Design the main guide for the rod of a conveyor stopper cylinder.

- The rod is 50 f8, ground and hard chromed. It slides 40 mm and may turn.
- The guide sits in the spigot of a cast aluminium cover. The hole there is bored to suit, at most 60 mm across and 44 mm deep from the spigot's end face. A rod seal lies beyond it.
- Worst load: a pallet pushes the raised rod sideways with 3,000 N, 191 mm above the spigot's end face. A plastic ring on the piston, 18 mm below that face, gives some help.
- The rod also slides with 800 N at the same height.
- Grease is put in at assembly; the air brings no oil. The hall is dusty, 5 to 60 °C.
- Needed: 1,500 a year.

The load acts far outside the guide, so the rod tilts and presses on the outer edge. Length helps most: I use 42 of the 44 mm available. I estimate a peak of 200 MPa on that edge, which a plastic liner would not stand. Phosphor bronze takes about 300 and runs well on greased chrome. The edge pressure still needs a test.

The wall is only 3 mm, because the cover backs it all round. The outside is 56.08 mm for a 56 mm hole, and the press fit holds it without screws. Pressing closes the bore, so I turn it to 50.05 mm to end near 50.

Bore and outside are turned from bronze tube in one chucking, which keeps them concentric. All four edges have 0.5 mm chamfers, to start the press fit and to lead the rod in.

CAD program (CadQuery, mm):

```python
"""Rod bush."""

import cadquery as cq

EDGE = 0.5
BUSH_D, BUSH_L = 56, 42
BUSH_PRESS, BUSH_BORE = 0.08, 50.05  # pressing closes the bore to 50

result = (
    cq.Workplane("XY")
    .circle((BUSH_D + BUSH_PRESS) / 2)
    .circle(BUSH_BORE / 2)
    .extrude(BUSH_L)
    .edges("%CIRCLE")
    .chamfer(EDGE)
)
```
